A hook-and-loop strap, 29 mm wide and 1.5 mm thick, closes the forearm cuff of a prosthetic hand. Please design the ring it passes through at each end. One side of the ring lies in a curled metal keeper, 28 mm wide, whose eye is 3 mm inside and 5 mm outside; the ring swings in it. The strap wraps the opposite side, and at one end of each strap it is pulled through and doubled back every time the hand is put on, so it has to slide easily.

Expect 55 N from the strap. The ring sits under the arm against sweat and rain, close to skin and sleeves. We use 80 a year.

The keeper's eye sets the wire at 3 mm. Stainless 304 stands the sweat without plating that a sliding strap would wear off.

The ring is a rectangle, 35 × 13 mm on the wire's centreline with 3.5 mm corners. That leaves 32 mm inside for the 29 mm strap and a straight side of 28 mm for the keeper. Between the keeper's curl and the far side, 9 mm stays open for the webbing.

The ends simply butt, with a 0.4 mm gap, in the middle of the keeper's side. The curl covers them, so no weld is needed and no sharp end meets skin or cloth.

Taken as a plain beam, the strap's side sees 55 × 35 / 8 = 241 N mm. On 2.65 mm³ that is 91 MPa, under half the yield of annealed 304.

CAD program (build123d, mm):

```python
"""Strap loop. Origin in the middle of the butted side, which lies in the keeper."""

from build123d import *

LOOP_WIRE = 3
LOOP_L = 35
LOOP_W = 13
LOOP_R = 3.5
LOOP_GAP = 0.4


def across(y):
    """The plane across the arm at y; its sketch coordinates are x and z."""
    return Plane.XZ.offset(-y)


with BuildPart() as loop:
    with BuildLine() as path:
        FilletPolyline((0, LOOP_GAP / 2), (0, LOOP_L / 2), (LOOP_W, LOOP_L / 2), (LOOP_W, -LOOP_L / 2), (0, -LOOP_L / 2), (0, -LOOP_GAP / 2), radius=LOOP_R)
    with BuildSketch(across(LOOP_GAP / 2)):
        Circle(LOOP_WIRE / 2)
    sweep(path=path.line)

result = loop.part
```
